Job: the outer end of a two-throw crank inside a robot's thigh. It drives the second of two links, a quarter turn from the first, and runs in the thigh's wall.

Datum: the face against the drive crank, z = 0, on the turning axis; this part lies below it.

- Drive crank: three hardened 6 mm dowels stand 6 proud at (12, -2), (-2, 12) and (19, 19). There is an M6 thread on the axis.
- Link: a bearing ring of 50 bore, centred at (14, 0), ending at z = -8.5.
- Thigh: a plain bush of 40 bore between z = -10 and -15, with a wall at -15.

The torque is up to 170 N m and reverses. It puts up to 12.1 kN on the link. Any play here is felt at the foot. 12 a year.

Torque that reverses must not find play, so the dowels carry it and the screw only clamps. The dowel holes are 6.02 and run right through, so that they can be reamed together with the drive crank's. They are first drilled 5.8, in the same set-up as the eccentric, which is milled from a 7075 block.

Reamed apart, this crank might not go onto its dowels. They are 6.004 to 6.012 thick, so the slip can be as little as 0.008, while even a position of 0.02 in each crank would let the spacing of two holes differ by up to 0.04. So ream both cranks together at 6 H7, from this one's back, held in one fixture by axis and eccentric. Then open this one's holes to 6.02 H7, which is 6.035 at most, and keep the two as a pair. The slip that remains, up to 0.031, would still let this crank turn by 0.14 degrees. So set the dowels in retaining compound in both cranks: it fills the slip, and keeps them from creeping out through the open holes.

Asked of the drive crank's designer: leave its three dowel holes at 5.8 until the two cranks are reamed together, and note its dowels as set in retaining compound.

The eccentric is 50.02 across, a light press in the bearing ring, and 8.5 long. A 53 mm collar, 1 thick, stops the ring. Two dowel holes lie 20 from the eccentric's centre and leave 2 mm of metal outside them.

On the turning axis a 39.94 journal gives the bush 0.06 of running play. It ends at z = -14.7, so it cannot rub on the wall at -15. The M6 head is sunk 6.7 into the journal and bears on 8 mm of metal, and nothing stands out behind.

The part in CadQuery (millimetres):

```python
"""Tail crank."""

import cadquery as cq

CLEAR = {2.5: 2.9, 3: 3.4, 4: 4.5, 5: 5.5, 6: 6.6}
CAP_HEAD = {2.5: 4.5, 3: 5.5, 4: 7.0, 5: 8.5, 6: 10.0}
GRIP = (0.01, 0.02)
BEARINGS = {"6801": (12, 21, 5, 6), "6805": (25, 37, 7, 22), "6903": (17, 30, 7, 18), "6810": (50, 65, 7, 60), "6815": (75, 95, 10, 149), "6816": (80, 100, 10, 150), "RB4010": (40, 65, 10, 160)}
TAIL_BUSH = (40, 44, 5)
BUSH_PLAY = 0.06
SEAT_Z = 10
THROW = 14
LINK_T = 8
LINK_GAP = 0.5
COLLAR_D = 53
COLLAR_T = 1
CRANK_SLIP_D = 6.02  # H7: drilled 5.8, reamed at 6 H7 together with the drive crank, then opened; the dowels are set in retaining compound
CRANK_DOWELS = ((12, -2), (-2, 12), (19, 19))


def pressed(name):
    """Journal, housing bore and width for a bearing that is pressed in."""
    bore, outside, width, _ = BEARINGS[name]
    return bore + GRIP[bore >= 35], outside - GRIP[outside >= 35], width


CRANK_T = LINK_GAP + LINK_T


def eccentric(seat_d=pressed("6810")[0]):
    """It lies under z = 0, thrown toward +x, with a collar behind its bearing."""
    seat = (
        cq.Workplane("XY", origin=(THROW, 0, 0))
        .circle(seat_d / 2)
        .extrude(-CRANK_T)
        .faces(">Z")
        .edges()
        .chamfer(0.4)
    )
    collar = cq.Workplane("XY", origin=(THROW, 0, -CRANK_T)).circle(COLLAR_D / 2).extrude(-COLLAR_T)
    return seat.union(collar)


def journal(d, length):
    """A journal behind an eccentric."""
    top = -CRANK_T - COLLAR_T
    return (
        cq.Workplane("XY", origin=(0, 0, top))
        .circle(d / 2)
        .extrude(-SEAT_Z - length - top)
        .faces("<Z")
        .edges()
        .chamfer(0.4)
    )


length = TAIL_BUSH[2] - 0.3
result = (
    eccentric()
    .union(journal(TAIL_BUSH[0] - BUSH_PLAY, length))
    .faces("<Z")
    .workplane(origin=(0, 0, 0))
    .cboreHole(CLEAR[6], CAP_HEAD[6] + 0.5, length + 2)
    .faces(">Z")
    .workplane(origin=(0, 0, 0))
    .pushPoints(CRANK_DOWELS)
    .hole(CRANK_SLIP_D)  # right through, so that the reamer reaches the drive crank
)
```
